I need the small box that carries the power socket on top of a servo motor and hides its wiring. z = 0 is its underside, on a gasket 50 mm square with a 42 mm window whose corners are cut off by 7.5 mm.

The socket has a 38 mm square flange, 3.2 mm thick, on a gasket 39 mm square that squeezes to 0.8 mm. Four M3 x 10 screws on a 29.4 mm square hold it. Its body, 28.5 mm across, reaches 11 mm below the flange with its solder cups. Under it, three phase leads, an earth lead and two brake leads need room for a loop each. The housing has M3 threads on a 41 mm square for fixing the box.

Keep the top of the socket's flange under 35 mm and the footprint within the gasket. IP65, coolant mist, cables get tugged. We build 10,000 a year.

A thin box with bosses, wanted 10,000 times a year, suits pressure die casting in A380. The die parts at the open base, which is then faced for the gasket.

The box is 48 mm square and 28.5 mm high, with walls of about 3 mm. The socket's flange and gasket lie 4 mm deep in the top, flush with it. The solder cups then end 14.3 mm above the base, and the loops lie below them.

The fixing screws run from the top right through the corners. The room inside has its corners cut off, so these holes stay outside it, behind about 2.5 mm of metal, and need no seals of their own.

The socket's screws enter bosses that reach 8 mm below the ceiling and are tied to the corners against a tug on the cable. Their threads are 7.2 mm deep, and 2 mm of metal closes each hole below the drill point, so no water follows the thread.

The part in CadQuery (millimetres):

```python
"""Connector block."""

import math
import cadquery as cq

STOCK = 0.5
BLOCK_W = 48
BLOCK_H = 28.5
BLOCK_R = 2.5
BLOCK_SCREW_PITCH = 41
BLOCK_WALL = 3
BLOCK_CORNER = 7.5
BLOCK_BOSS_D = 7.4
BLOCK_BOSS_H = 8
SOCKET_GASKET_W = 39
SOCKET_GASKET_T = 1
SQUEEZE = 0.8
SOCKET_T = 3.2
SOCKET_PITCH = 29.4
SOCKET_HOLE = 29.5
SOCKET_DEPTH = 7.2
SOCKET_SINK = SOCKET_T + SOCKET_GASKET_T * SQUEEZE
PITCH = {2.5: 0.45, 3: 0.5, 4: 0.7, 5: 0.8, 6: 1}
CLEAR = {3: 3.4, 4: 4.5, 5: 5.5}


def corners(pitch):
    return [(sx * pitch / 2, sy * pitch / 2) for sx, sy in ((1, 1), (-1, 1), (-1, -1), (1, -1))]


def lean(depth, draft):
    return depth * math.tan(math.radians(draft))


def drilled_depth(d, depth):
    """How far the full diameter of the tap drill goes for a thread of that depth."""
    return depth + 2 * PITCH[d]


def blind_hole(d, depth):
    """A tapped blind hole with its countersink and drill point; its mouth is at the origin, it goes down."""
    core, full = d - PITCH[d], drilled_depth(d, depth)
    return (
        cq.Workplane("XZ")
        .polyline([
            (0, 0), (d / 2 + 0.3, 0), (d / 2, -0.3), (d / 2, -depth),
            (core / 2, -depth), (core / 2, -full), (0, -full - lean(core / 2, 31)),
        ])
        .close()
        .revolve(360, (0, 0), (0, 1))
    )


def level(z):
    return cq.Workplane("XY", origin=(0, 0, z))


BLOCK_SEAT = BLOCK_H - SOCKET_SINK
BLOCK_CEILING = BLOCK_SEAT - BLOCK_WALL


def rounded_square(width, radius):
    return cq.Sketch().rect(width, width).vertices().fillet(radius).reset()


def octagon(width, cut):
    """A square with its corners cut off and rounded."""
    return (
        cq.Sketch()
        .rect(width, width)
        .vertices()
        .chamfer(cut)
        .reset()
        .vertices()
        .fillet(2)
        .reset()
    )


def connector_block_casting():
    """The block as it leaves the die; the parting is its open base."""
    room = BLOCK_W - 2 * BLOCK_WALL
    casting = (
        level(-STOCK)
        .placeSketch(rounded_square(BLOCK_W, BLOCK_R))
        .extrude(BLOCK_H + STOCK, taper=0.9)
        .faces(">Z")
        .edges()
        .fillet(0.5)
    )
    casting = casting.cut(
        level(-STOCK)
        .placeSketch(octagon(room + 0.6, BLOCK_CORNER))
        .extrude(BLOCK_CEILING + STOCK, taper=2.1)
    )

    # bosses for the socket's screws, tied to the corners
    narrowing = 2 * lean(BLOCK_BOSS_H, 3.4)
    boss = (
        cq.Workplane("XY", origin=(SOCKET_PITCH / math.sqrt(2) + 2.5, 0, BLOCK_CEILING))
        .slot2D(BLOCK_BOSS_D + 5, BLOCK_BOSS_D)
        .workplane(offset=-BLOCK_BOSS_H)
        .slot2D(BLOCK_BOSS_D + 5 - narrowing, BLOCK_BOSS_D - narrowing)
        .loft()
    )
    for angle in (45, 135, 225, 315):
        casting = casting.union(boss.rotate((0, 0, 0), (0, 0, 1), angle))
    casting = (
        casting.faces(cq.selectors.NearestToPointSelector((0, 0, BLOCK_CEILING)))
        .edges()
        .fillet(0.8)
    )

    # the socket's flange lies sunk in the top
    inset = lean(SOCKET_SINK, 5)
    flange_w = SOCKET_GASKET_W + 1.2
    casting = casting.cut(
        level(BLOCK_H)
        .placeSketch(
            rounded_square(flange_w, 6),
            rounded_square(flange_w - 2 * inset, 6 - inset).moved(
                cq.Location(cq.Vector(0, 0, -SOCKET_SINK))
            ),
        )
        .loft()
    )
    return casting.cut(
        level(BLOCK_SEAT)
        .circle(SOCKET_HOLE / 2)
        .workplane(offset=-BLOCK_WALL)
        .circle(SOCKET_HOLE / 2 - lean(BLOCK_WALL, 5.5))
        .loft()
    )


screw_hole = blind_hole(3, SOCKET_DEPTH).val()

block = (
    connector_block_casting()
    .cut(cq.Workplane("XY").rect(2 * BLOCK_W, 2 * BLOCK_W).extrude(-BLOCK_H))
    .copyWorkplane(level(BLOCK_H))
    .pushPoints(corners(BLOCK_SCREW_PITCH))
    .hole(CLEAR[3])
    .copyWorkplane(level(BLOCK_SEAT))
    .pushPoints(corners(SOCKET_PITCH))
    .cutEach(lambda loc: screw_hole.moved(loc), True)
)

result = block
```
